Two of these, one on each of two facing copper discs, form a variable capacitor in vacuum. One disc moves along the common axis, and the electrodes slide into each other without touching.

- The discs are 43 mm across. Their faces are 10.3 mm apart at most capacitance and 19.3 mm at least.
- A 6 mm ceramic pin runs along the axis between them.
- An electrode may be let into its disc by up to 0.5 mm.
- Capacitance: at least 1,000 pF closed, at most 50 pF open.
- The test voltage is 5 kV peak. Plan for no more than about 20 kV/mm. One disc may stray 0.03 mm sideways.
- Both electrodes should be the same piece.
- 6,000 a year.

I take a gap of 0.28 mm: with 0.03 mm of stray, 5 kV gives 5 / 0.25 = 20 kV/mm, as planned. A gap of 0.25 mm would give 5 / 0.22 = 22.7 kV/mm, 14% over. Sets of nested rings would need a different diameter for every ring. A spiral is one strip, and two identical spirals mesh when one is turned half round.

The strip is oxygen-free copper, 0.1 mm thick and 10 mm high, coiled in 23 turns from 3.8 mm radius and then electropolished, because a burr would start an arc. It is built from half circles about two centres, so the second spiral lies exactly midway: 0.76 / 2 − 0.1 = 0.28 mm.

About 1,792 mm of strip gives some 111 pF per mm of overlap. With 0.5 mm let into each disc, 9.5 mm stands free, and 2 × 9.5 − 10.3 = 8.7 mm overlap when closed: 965 pF. Edges and ends add some 50 pF, which makes about 1,015. Strip of 0.15 mm would leave room for only twenty turns at this gap, and give about 880 pF in all. Open, the edges are 0.3 mm apart. The innermost turn clears the pin by 0.6 mm, and the outermost ends at 21.2 mm radius, inside the disc's rim.

Of the discs' designer I ask grooves along this spiral, 0.5 mm deep and 0.13 mm wide, to take the strip and its braze.

The part in CadQuery (millimetres):

```python
"""Electrode."""

import cadquery as cq

STRIP_T, STRIP_H, GAP, SPIRAL_R, HALF_TURNS = 0.1, 10, 0.28, 3.8, 46  # the gap holds 5 kV with 0.03 of stray
SPIRAL_RADII = [SPIRAL_R + k * (STRIP_T + GAP) for k in range(HALF_TURNS)]


def spiral(width):
    """A two-centre spiral band; a second one, turned half round, runs midway between its turns."""
    inner = (STRIP_T - width) / 2
    half_turns = [((-1) ** k, -(-1) ** k * (STRIP_T + GAP) / 2, r + inner) for k, r in enumerate(SPIRAL_RADII)]

    # out along the inner edge
    side, centre, r = half_turns[0]
    band = cq.Workplane("XY").moveTo(centre + side * r, 0)
    for side, centre, r in half_turns:
        band = band.threePointArc((centre, side * r), (centre - side * r, 0))

    # across the end and back along the outer edge
    band = band.lineTo(centre - side * (r + width), 0)
    for side, centre, r in reversed(half_turns):
        band = band.threePointArc((centre, side * (r + width)), (centre + side * (r + width), 0))
    return band.close()


result = spiral(STRIP_T).extrude(STRIP_H)
```
